Job: in a finger's linear servo, follow a turning screw without turning, and push the finger with up to 270 N. Four per hand, 4,000 a year.

Measured from the part's rear face:

- The hardened screw is M3 x 0.5. It reaches 17.8 mm into the part when drawn in, and 7.8 mm when fully out.
- At the rear the part slides in a 9 mm bore between two flat guides 6.2 mm apart, which must stop it turning.
- At the front it slides through a 4.55 mm hole.
- An eye with an M3.5 x 0.35 stud, 4 mm long, meets it at 22.8 mm.
- A position sensor's brush has a 1.5 mm stud. It stands 1.1 mm from the rear face, square to the axis and parallel to the guides' faces, and ends 2.8 mm from the axis.

The thread is greased for life.

Nut and push rod are one piece, so no joint between them can work loose. It is turned from phosphor bronze, which runs on the hardened screw.

The rear head is 8.6 mm in diameter and 2.2 mm long, milled to 6.1 mm across two flats. These slide between the guides and take the screw's torque. A blind hole in its rim holds the brush's stud.

The rod is 4.5 mm in diameter. Only the first 10 mm is tapped M3; beyond that the bore opens to 3.15 mm, so the screw runs free. About 7.5 mm of thread stays engaged at full stroke, some 15 turns, and the pressure on them is only about 8 MPa.

The front is tapped M3.5 x 0.35. This fine thread leaves 0.5 mm of wall at its root: 270 / 6.3 mm² is 43 MPa.

CAD program (build123d, mm):

```python
"""Nut rod. It is drawn at its place in the servo, along z: its rear face lies at z = 43.2, its front at z = 66, and the brush's hole opens toward -y."""

import math
from types import SimpleNamespace
from build123d import *

FIT = 0.05
TAPPED = (3.6, 4.6)  # thread and drilled depth of a blind M1.6 hole
CLEAR = {1.6: 1.8, 2: 2.2, 2.5: 2.7, 3: 3.4}
SERVO_W = 12
SERVO_REAR = 5
MOTOR_D, MOTOR_REAR, GEARHEAD_L, SHOULDER_T, SHOULDER_BORE = 10, 5.3, 6.5, 1, 4
BEARING_W = 3.5
BEARING_BORE = 8.03
GUIDE_BORE = 9
SCREW_D = 3
JOURNAL_D = 3.01
COLLAR_D = 5
COLLAR_T = 0.8
SCREW_BUSH_T = 1
SCREW_RELIEF = (2.3, 0.8)  # the thread runs out into this groove, so the nut is free right back to the bush
END_FLOAT = 0.1  # the screw bush lies on a step. Step and collar are each cut in one chucking to 0.02, the bearing is 0.05 under at most: 0.06 to 0.19
TANG_D, TANG_W, TANG_L = 2.8, 1, 1.8
NUT_D, NUT_FLATS, NUT_L, NUT_THREAD, ROD_D, ROD_BORE, NOSE_T = 8.6, 6.1, 2.2, 10, 4.5, 3.15, 1.5
SERVO_SCREWS = [(4.5, 4.5), (-4.5, -4.5)]
STUD_D = 3.5
STUD_PITCH = 0.35
STUD_L = 4
TUBE_D = 5.95
SPIGOT_L = 5
NOSE_BORES = {"finger": ROD_D + FIT, "thumb": TUBE_D + FIT}
DIAPHRAGM_Z = 3.6
DRIVER_W, DRIVER_T, DRIVER_Z, DRIVER_L, FILM_T, LEAD_Z, LID_H, LID_T = 9.4, 0.8, 9.6, 38.7, 0.1, 17, 3.5, 1.1
LEAD_D, BRAID_D, CLAMP_Z = 2.3, 2.8, (1.5, 4.5)  # the lead, bare and in its braid, and the finger lid's clamp
NECK_D = 4.8
NECK_Y = (-10.5, -13.5)
TAB_NOTCH, TAIL_T, TAIL_LAP, TAIL_X = (6, 1.2), 0.2, 1.6, 2.25
TRACK_BED = (5, 0.5, 16)
WIPER_D = 1.5
WIPER_Y = -2.8
WIPER_SLOT = 3


def stations(can, travel, rod, screw):
    """Where each part of a servo begins, from the length of its motor, its nut's travel, and the lengths of rod and thread."""
    shoulder = MOTOR_REAR + can + GEARHEAD_L
    collar = shoulder + SHOULDER_T + BEARING_W
    nut = collar + COLLAR_T + END_FLOAT + SCREW_BUSH_T
    front = nut + NUT_L + travel
    return SimpleNamespace(gearhead=MOTOR_REAR + can, shoulder=shoulder, bearing=shoulder + SHOULDER_T, collar=collar, nut=nut, front=front, nose=front + NOSE_T, rod=nut + rod, tip=nut + screw)


SERVO = {"finger": stations(25, 11.2, 22.8, 18.5), "thumb": stations(20, 7.8, NUT_L + SPIGOT_L, 11.5)}
DRIVER_Y, DRIVER_SHIFT = -SERVO_W / 2 - FILM_T, {kind: z.front - SERVO["thumb"].front for kind, z in SERVO.items()}  # board and lid keep to the servo's front


def front(y=0):
    """The plane at y as seen from the back of the hand; it extrudes toward the back."""
    return Plane.XZ.offset(-y)


def side(x=0):
    return Plane.YZ.offset(x)


def level(z=0):
    return Plane.XY.offset(z)


def outline(plane, corners):
    """A polygon; a third number rounds that corner."""
    with BuildSketch(plane) as sketch:
        turn = sum(a[0] * b[1] - a[1] * b[0] for a, b in zip(corners, [*corners[1:], corners[0]]))
        Polygon(*[c[:2] for c in corners][::1 if turn > 0 else -1], align=None)
        for u, v, radius in (c for c in corners if len(c) > 2):
            fillet(sketch.vertices().sort_by_distance((u, v))[0], radius)
    return sketch.sketch


def belt(plane, wheels):
    """The outline that runs anticlockwise round circles (u, v, radius): 0 is a corner, a negative radius a hollow."""
    spans = []
    for (u0, v0, r0), (u1, v1, r1) in zip(wheels, [*wheels[1:], wheels[0]]):
        a = math.atan2(v1 - v0, u1 - u0) - math.acos((r0 - r1) / math.hypot(u1 - u0, v1 - v0))
        out = Vector(math.cos(a), math.sin(a))
        spans.append((Vector(u0, v0) + out * r0, Vector(u1, v1) + out * r1))
    with BuildSketch(plane) as sketch:
        with BuildLine():
            for (a, b), (c, _) in zip(spans, [*spans[1:], spans[0]]):
                Line(a, b)
                if (c - b).length > 1e-6:
                    TangentArc(b, c, tangent=b - a)
        make_face()
    return sketch.sketch


def box(u0, u1, v0, v1, radius=0):
    return [(u, v, radius) if radius else (u, v) for u, v in ((u0, v0), (u1, v0), (u1, v1), (u0, v1))]


def discs(plane, places, d):
    with BuildSketch(plane) as sketch:
        with Locations(*places):
            Circle(d / 2)
    return sketch.sketch


def lathe(profile, mode=Mode.ADD):
    """Turns (diameter, z) points about z."""
    revolve(outline(Plane.XZ, [(d / 2, *rest) for d, *rest in profile]), Axis.Z, mode=mode)


SERVO_SECTION = box(-SERVO_W / 2, SERVO_W / 2, -SERVO_W / 2, SERVO_W / 2, 0.5)


def make_servo_housing(kind):
    z, face = SERVO[kind], -SERVO_W / 2
    with BuildPart() as housing:
        extrude(outline(level(SERVO_REAR), SERVO_SECTION), z.front - SERVO_REAR)
        lathe([(0, SERVO_REAR), (MOTOR_D + FIT + 0.6, SERVO_REAR), (MOTOR_D + FIT, SERVO_REAR + 0.3), (MOTOR_D + FIT, z.shoulder), (SHOULDER_BORE, z.shoulder),
               *front_bore(kind), (0, z.front)], Mode.SUBTRACT)
        extrude(outline(level(SERVO_REAR), box(-TAB_NOTCH[0] / 2, TAB_NOTCH[0] / 2, -7, -3)), TAB_NOTCH[1], mode=Mode.SUBTRACT)  # for the tails of motor and gauge
        for width, depth, length in housing_slots(kind):
            with BuildSketch(front(face)):
                SlotCenterPoint((0, z.front), (0, z.front - length), width)
            extrude(amount=-depth, mode=Mode.SUBTRACT)
        for end, toward in ((SERVO_REAR, 1), (z.front, -1)):
            extrude(discs(level(end), SERVO_SCREWS, 1.6), toward * TAPPED[0], mode=Mode.SUBTRACT)
            extrude(discs(level(end), SERVO_SCREWS, 1.25), toward * TAPPED[1], mode=Mode.SUBTRACT)
    return housing.part


def front_bore(kind):
    """The bearing's seat, the step that the screw bush lies on, and the guide's bore."""
    z = SERVO[kind]
    step = z.nut - SCREW_BUSH_T
    return [(SHOULDER_BORE, z.bearing), (BEARING_BORE, z.bearing), (BEARING_BORE, step), (GUIDE_BORE, step), (GUIDE_BORE, z.front - 0.3), (GUIDE_BORE + 0.6, z.front)]


def housing_slots(kind):
    """Width, depth and length of the track's bed and of the wiper's slot; both open to the front."""
    return TRACK_BED, (WIPER_SLOT, 2.5, SERVO[kind].front - SERVO[kind].nut - WIPER_SLOT / 2)


def tail(kind, y, z):
    """Side view of a flexible lead that leaves (y, z), runs along the housing and laps onto the top of the board."""
    t, face, top, edge = TAIL_T, -SERVO_W / 2, DRIVER_Y - DRIVER_T, DRIVER_Z + DRIVER_SHIFT[kind]
    return [(y, z + t), (face, z + t), (face, edge - t), (top, edge - t), (top, edge + TAIL_LAP), (top - t, edge + TAIL_LAP), (top - t, edge - 2 * t), (face - t, edge - 2 * t), (face - t, z)]


def make_gauge(kind):
    with BuildPart() as gauge:
        extrude(discs(level(DIAPHRAGM_Z), [(0, 0)], 7.5), TAIL_T)
        extrude(outline(side(), [(-3, DIAPHRAGM_Z), *tail(kind, -3, SERVO_REAR), (-3 - TAIL_T, SERVO_REAR), (-3 - TAIL_T, DIAPHRAGM_Z)]), 1.3, both=True)
    return gauge.part


def make_gearmotor(kind):
    z = SERVO[kind]
    with BuildPart() as motor:
        lathe([(0, MOTOR_REAR), (MOTOR_D, MOTOR_REAR), (MOTOR_D, z.gearhead - 0.2), (MOTOR_D - 0.4, z.gearhead), (MOTOR_D, z.gearhead + 0.2), (MOTOR_D, z.shoulder - 0.3), (MOTOR_D - 0.6, z.shoulder),
               (TANG_D + FIT, z.shoulder), (TANG_D + FIT, z.shoulder - 1.5), (0, z.shoulder - 1.5)])
        for x in (-TAIL_X, TAIL_X):
            extrude(outline(side(x), [*tail(kind, -3.5, MOTOR_REAR + 0.2), (-3.5, MOTOR_REAR + 0.2)]), 0.6, both=True)
    return motor.part


def double_d(z, d, flats):
    with BuildSketch(level(z)) as sketch:
        Circle(d / 2)
        Rectangle(flats, d + 1, mode=Mode.INTERSECT)
    return sketch.sketch


def make_lead_screw(kind):
    """Its collar pushes on the thrust bearing and pulls on the screw bush."""
    z, (neck, relief) = SERVO[kind], SCREW_RELIEF
    with BuildPart() as screw:
        lathe([(0, z.bearing), (JOURNAL_D - 0.4, z.bearing), (JOURNAL_D, z.bearing + 0.2), (JOURNAL_D, z.collar), (COLLAR_D, z.collar), (COLLAR_D, z.collar + COLLAR_T), (SCREW_D, z.collar + COLLAR_T),
               (SCREW_D, z.nut), (neck, z.nut), (neck, z.nut + relief), (SCREW_D, z.nut + relief), (SCREW_D, z.tip - 0.35), (SCREW_D - 0.7, z.tip), (0, z.tip)])
        extrude(outline(level(z.bearing), box(-TANG_W / 2, TANG_W / 2, -3, 3)), TANG_L, mode=Mode.SUBTRACT)
    return screw.part


def make_nut_rod(kind):
    """Drive nut and push rod in one; its flats run in the guide, and it carries the wiper. A finger's is bored clear of the screw in front, and tapped for the rod end; the thumb's is only a threaded spigot."""
    z = SERVO[kind]
    with BuildPart() as rod:
        extrude(double_d(z.nut, NUT_D, NUT_FLATS), NUT_L)
        lathe([(0, z.nut), (ROD_D, z.nut), (ROD_D, z.rod - 0.15), (ROD_D - 0.3, z.rod), (0, z.rod)])
        extrude(discs(level(z.nut), [(0, 0)], SCREW_D), z.rod - z.nut, mode=Mode.SUBTRACT)
        if kind == "finger":
            extrude(discs(level(z.nut + NUT_THREAD), [(0, 0)], ROD_BORE), z.rod, mode=Mode.SUBTRACT)
            extrude(discs(level(z.rod), [(0, 0)], STUD_D), -STUD_L - 2 * STUD_PITCH, mode=Mode.SUBTRACT)
        extrude(discs(front(WIPER_Y), [(0, z.nut + NUT_L / 2)], WIPER_D + FIT), 2, mode=Mode.SUBTRACT)
    return rod.part


def make_rod_guide(kind):
    """Its two prongs stop the nut turning and keep the screw bush in without pressing on it; its flange guides the rod."""
    z = SERVO[kind]
    with BuildPart() as guide:
        extrude(discs(level(z.front), [(0, 0)], GUIDE_BORE - FIT), z.nut + FIT - z.front)
        extrude(outline(level(z.nut), box(-NUT_FLATS / 2 - FIT, NUT_FLATS / 2 + FIT, -5, 5)), z.front - z.nut, mode=Mode.SUBTRACT)
        extrude(outline(level(z.front), SERVO_SECTION), NOSE_T)
        extrude(discs(level(z.front), [(0, 0)], NOSE_BORES[kind]), NOSE_T, mode=Mode.SUBTRACT)
        extrude(discs(level(z.front), SERVO_SCREWS, CLEAR[1.6]), NOSE_T, mode=Mode.SUBTRACT)
    return guide.part


def lid_room(kind):
    """Half width and both ends of the room under a lid."""
    return DRIVER_W / 2 + 0.1, CLAMP_Z[1] if kind == "finger" else DRIVER_Z - 0.6, DRIVER_Z + DRIVER_L + 0.1


def lead_tunnel():
    face, half = -SERVO_W / 2, LEAD_D / 2
    with BuildPart() as tunnel:
        extrude(belt(level(CLAMP_Z[1] + 1), [(half + 0.03, face, 0), (-half - 0.03, face, 0), (0, face - TAIL_T - half, half)]), -25)
    return tunnel.part


def lead_neck(profile):
    """Turns (diameter, y) points about the lead where it rises from its pads."""
    with BuildPart() as neck:
        lathe([(d, -y) for d, y in [(0, profile[0][1]), *profile, (0, profile[-1][1])]])
    return from_back((0, LEAD_Z), 0) * neck.part


def lead_funnel(grow=0):
    return lead_neck([(6.4 + grow, LID_T + 0.1 - SERVO_W / 2 - LID_H), (BRAID_D + grow, NECK_Y[0] + 0.4)])


def make_servo_lid(kind):
    """A finger's lid pinches the lead onto the housing. The thumb's lets it out through a slit neck, which a crimped ferrule closes on it."""
    face, (half, z0, z1), (root, top) = -SERVO_W / 2, lid_room(kind), NECK_Y
    rear = CLAMP_Z[0] + LID_T if kind == "finger" else z0
    with BuildPart() as room:
        extrude(outline(front(face), box(-half, half, z0, z1)), LID_H - LID_T, taper=1)
        chamfer(room.faces().sort_by(Axis.Y)[0].edges(), 0.6)
    with BuildPart() as lid:
        loft([outline(front(y), box(-half - wall, half + wall, rear - wall, z1 + wall, 1.2)) for y, wall in ((face, LID_T), (face - LID_H, LID_T - 0.1))], ruled=True)
        chamfer(lid.faces().sort_by(Axis.Y)[0].edges(), 0.9)
        add(room.part, mode=Mode.SUBTRACT)
        extrude(outline(front(face), box(-TAB_NOTCH[0] / 2, TAB_NOTCH[0] / 2, 0, DRIVER_Z)), TAIL_T + FIT, mode=Mode.SUBTRACT)
        if kind == "finger":
            extrude(outline(front(face - LID_H), box(-3.6, 3.6, z0 + 0.8, LEAD_Z + 2, 1)), 2, dir=(0, 1, 0), taper=1, mode=Mode.SUBTRACT)
            add(lead_tunnel(), mode=Mode.SUBTRACT)
        else:
            add(lead_neck([(NECK_D + 2, face - LID_H), (NECK_D, root), (NECK_D - 0.06, top)]))
            add([lead_funnel(), lead_neck([(BRAID_D, root + 0.4), (BRAID_D + 0.06, top)])], mode=Mode.SUBTRACT)
            extrude(outline(level(LEAD_Z), [(-0.25, root - 0.2), (0.25, root - 0.2), (0.3, top), (-0.3, top)]), NECK_D, both=True, mode=Mode.SUBTRACT)
    return lid.part


def from_back(place, y):
    return Pos(place[0], y, place[1]) * Rot(90, 0, 0)


housing, gauge, gearmotor, lead_screw, nut_rod, guide, lid = ({kind: make(kind) for kind in SERVO} for make in (
    make_servo_housing, make_gauge, make_gearmotor, make_lead_screw, make_nut_rod, make_rod_guide, make_servo_lid))

result = nut_rod['finger']
```
